- Connects the end of a tubular push handle to an upright round tube, and can be unscrewed.
- Upright: tube of 25 mm outside diameter and 2 mm wall. Datum is its axis. A 14 mm sleeve is welded into 14.25 mm holes through both walls; the screw's head bears on it, and it keeps the clamp from crushing the tube. On the handle's side it ends 10.3 mm from the datum, just clear of this part.
- Handle end: tube of 25 mm outside and 22 mm inside diameter, square to the upright, starting 17.5 mm from datum. It is welded to this part.
- Fixing: an M8 × 40 screw comes through the upright from the far side. Its head seats 13.7 mm beyond the datum.
- Load: 75 N at this joint from a push on the handle, in any horizontal direction, acting up to 165 mm out from the upright's surface.
- Wiped with disinfectant; the joint must also conduct to earth.
- Needed: 1,200 a year.

Turned from 304 bar, the saddle welds to the stainless handle and makes a bare metal earth contact.

A 25 mm collar continues the handle's outside. Behind it a spigot of 21.7 mm reaches 15 mm into the 22 mm bore and centres the tube for welding; a 1 mm chamfer leads it in.

The collar's face is milled to the upright's 12.5 mm radius, 5 mm deep. It therefore bears across 20 mm of the tube, round the sleeve's hole, and not along a line. A sideways push twists the joint about the upright's axis with 75 N × 177 mm = 13 N·m. The round seat cannot stop that by its shape, so friction must: a clamp of 10 kN holds about 10 kN × 0.15 × 12.5 mm = 19 N·m.

The M8 thread runs right through. The screw's tip ends 26.3 mm from the datum and the thread starts at 12.5 mm, so nearly 14 mm engages, well over one diameter.

The model, in OpenSCAD:

```openscad
// Handle saddle. A collar that seats on the upright, with a spigot that is welded into the handle.
//
// z points into the handle, from the collar's seat end. The upright's axis runs along x at z = -7.5.

$fn = 96;

TUBE_D = 25;
SPIGOT_D = 21.7;
SPIGOT_L = 15;
SADDLE_COLLAR = 10;
SADDLE_DEPTH = 5;
SPIGOT_CHAMFER = 1;
BORE_D = 8;

eps = 0.01;

module up(z) {
    translate([0, 0, z]) children();
}

module body() {
    top = SADDLE_COLLAR + SPIGOT_L;
    rotate_extrude()
        polygon([
            [0, 0],
            [TUBE_D / 2, 0],
            [TUBE_D / 2, SADDLE_COLLAR],
            [SPIGOT_D / 2, SADDLE_COLLAR],
            [SPIGOT_D / 2, top - SPIGOT_CHAMFER],
            [SPIGOT_D / 2 - SPIGOT_CHAMFER, top],
            [0, top]
        ]);
}

module saddle() {
    difference() {
        body();
        up(-eps)
            cylinder(d = BORE_D, h = SADDLE_COLLAR + SPIGOT_L + 2 * eps);
        up(SADDLE_DEPTH - TUBE_D / 2)
            rotate([0, 90, 0])
                cylinder(d = TUBE_D, h = 2 * TUBE_D, center = true);
    }
}

saddle();
```
